A load roller near the tip of a pallet truck's fork turns on two ball bearings of 20 mm bore and 14 mm width, whose middles are 76 mm apart. Design its fixed axle. It spans two steel arms, each 10 mm thick with a 20 mm hole, 95 mm apart inside. With a heavy load off centre the roller carries 7.7 kN. The axle must not turn in the arms or work its way out, although floor joints hammer it all day. It goes in from one side, through the first arm, the bearings and the second arm, and has to come out again when a roller is replaced, with the arms taken out of the fork. In the fork there are 22 mm free outside each arm at the axle's height; beside the arm nearer the truck's middle, a cable conduit runs 4.5 mm off, its underside at least 17 mm above the axle's middle. 300 axles are needed a year.

The worst bending is at a bearing: 3.85 kN × 14.5 mm = 56 N m, measured to the middle of the arm. On 20 mm that is 56,000 / 781 = 72 MPa, so the bearing's bore settles the diameter and strength is ample.

Wear matters more. The inner rings slip on and can creep, so the axle is turned from 42CrMo4, induction hardened and ground to 19.96 mm.

Under the head, the first 5 mm are 20.05 mm across. This short neck presses into the first arm and stops the axle turning; the rest slides through bearings and second arm by hand. A head 25 mm across and 3 thick bears on the first arm. Beyond the second arm a groove, 19 mm across and 1.3 wide, takes a standard circlip with 0.6 mm of end play. The axle ends 4.6 mm outside that arm, with a 0.8 mm chamfer to lead it in.

CAD program (build123d, mm):

```python
"""Roller axle."""

from build123d import *

PIN_D, PIN_PLAY, PIN_HEAD, PIN_END_PLAY = 20, 0.04, (25, 3), 0.6  # 20 f7
PIN_NECK = 20.05, 5  # diameter and length; pressed into the first arm
CLIP_GROOVE = (19, 1.3)
ARM_T = 10
ROLLER_L = 90
SHIM_T = 2
ARM_GAP = ROLLER_L + 2 * SHIM_T + 1


def shape(*points):
    """A closed outline; a third number rounds that corner."""
    with BuildSketch() as sketch:
        with BuildLine():
            Polyline(*[p[:2] for p in points], close=True)
        make_face()
        for x, y, r in (p for p in points if len(p) > 2):
            fillet(sketch.vertices().sort_by_distance((x, y, 0))[0], r)
    face = sketch.sketch.face()
    return face if face.normal_at().Z > 0 else -face


def half_section(*points):
    """The section (radius, z) of a turned piece."""
    return Plane.XZ * shape(*points)


def clip_end(r, seat, end):
    """The end of a pin's section: the groove for a circlip at seat, and a lead-in."""
    d, w = CLIP_GROOVE
    return (r, seat), (d / 2, seat), (d / 2, seat + w), (r, seat + w), (r, end - 0.8), (r - 0.8, end), (0, end)


AXLE_GRIP = ARM_GAP + 2 * ARM_T
grip = AXLE_GRIP
pressed = True

r, neck, (d, h), seat = (PIN_D - PIN_PLAY) / 2, PIN_NECK[0] / 2, PIN_HEAD, grip + PIN_END_PLAY
root = [(neck + 0.4, 0), (neck, 0.4), (neck, PIN_NECK[1]), (r, PIN_NECK[1] + 0.5)] if pressed else [(r + 0.4, 0), (r, 0.4)]
with BuildPart() as p:
    revolve(half_section((0, -h), (d / 2 - 1, -h), (d / 2, 1 - h), (d / 2, 0), *root, *clip_end(r, seat, seat + 4)), Axis.Z)

result = p.part
```
